In each joint of a leg orthosis a fixed tongue sits on a hollow axle, with a bearing on each side. This part fills the gap between tongue and bearing, so that everything on the axle can be clamped in one stack.

- Axle: 24.99 mm diameter, pushed through last.
- Tongue face: 10 mm from the joint's middle plane.
- Bearing inner ring: face at 17 mm, 25 mm bore, 28.8 mm outside. The outer ring turns and must not be touched.
- A turning boss with a 29 mm bore surrounds the part.
- Clamping force: about 4 kN, from four M2.5 screws.
- Two in each joint, three joints, 120 a year.

Length is the one size that matters: 7 mm, from the tongue's face at 10 to the inner ring at 17. I turn the part from stainless tube and face it to length, so both ends are parallel and don't tilt the bearing.

The 28.5 mm outside stays within the inner ring and leaves 0.25 mm all round in the turning boss. That gap is small enough for the boss to hold the spacer central before the axle arrives. The bore is 25.1 mm, with a 0.3 mm chamfer at each end to guide the axle in.

Between the chamfers each face keeps about 100 mm², so 4 kN presses with 40 MPa. That is light for 303, and more than I would like on a plastic spacer that has to keep its length.

The part in CadQuery (millimetres):

```python
"""Axle spacer."""

import cadquery as cq

LEAD_IN = 0.3
TONGUE_W = 20
HEAD_W = 40  # between the crank plates
CRANK_T = 8
CRANK_OUT = HEAD_W / 2 + CRANK_T
AXLE_D = 25
BEARING_W = 10
BEARING_OUT = CRANK_OUT - 1
BEARING_IN = BEARING_OUT - BEARING_W
RACE_D = 28.5  # what bears on an inner ring


def spin(profile):
    """Revolves a profile of (radius, z) about Z."""
    return cq.Workplane("XZ").polyline(profile).close().revolve(360, (0, 0), (0, 1))


def ring_profile(bore, outside, z0, z1, edge=LEAD_IN):
    return [(bore / 2, z0), (outside / 2 - edge, z0), (outside / 2, z0 + edge), (outside / 2, z1 - edge), (outside / 2 - edge, z1), (bore / 2, z1)]


SPACER_BORE_R = (AXLE_D + 0.1) / 2
AXLE_SPACER_PROFILE = [(SPACER_BORE_R + LEAD_IN, TONGUE_W / 2), *ring_profile(0, RACE_D, TONGUE_W / 2, BEARING_IN, 0.2)[1:5], (SPACER_BORE_R + LEAD_IN, BEARING_IN),
                       (SPACER_BORE_R, BEARING_IN - LEAD_IN), (SPACER_BORE_R, TONGUE_W / 2 + LEAD_IN)]

result = spin(AXLE_SPACER_PROFILE)
```
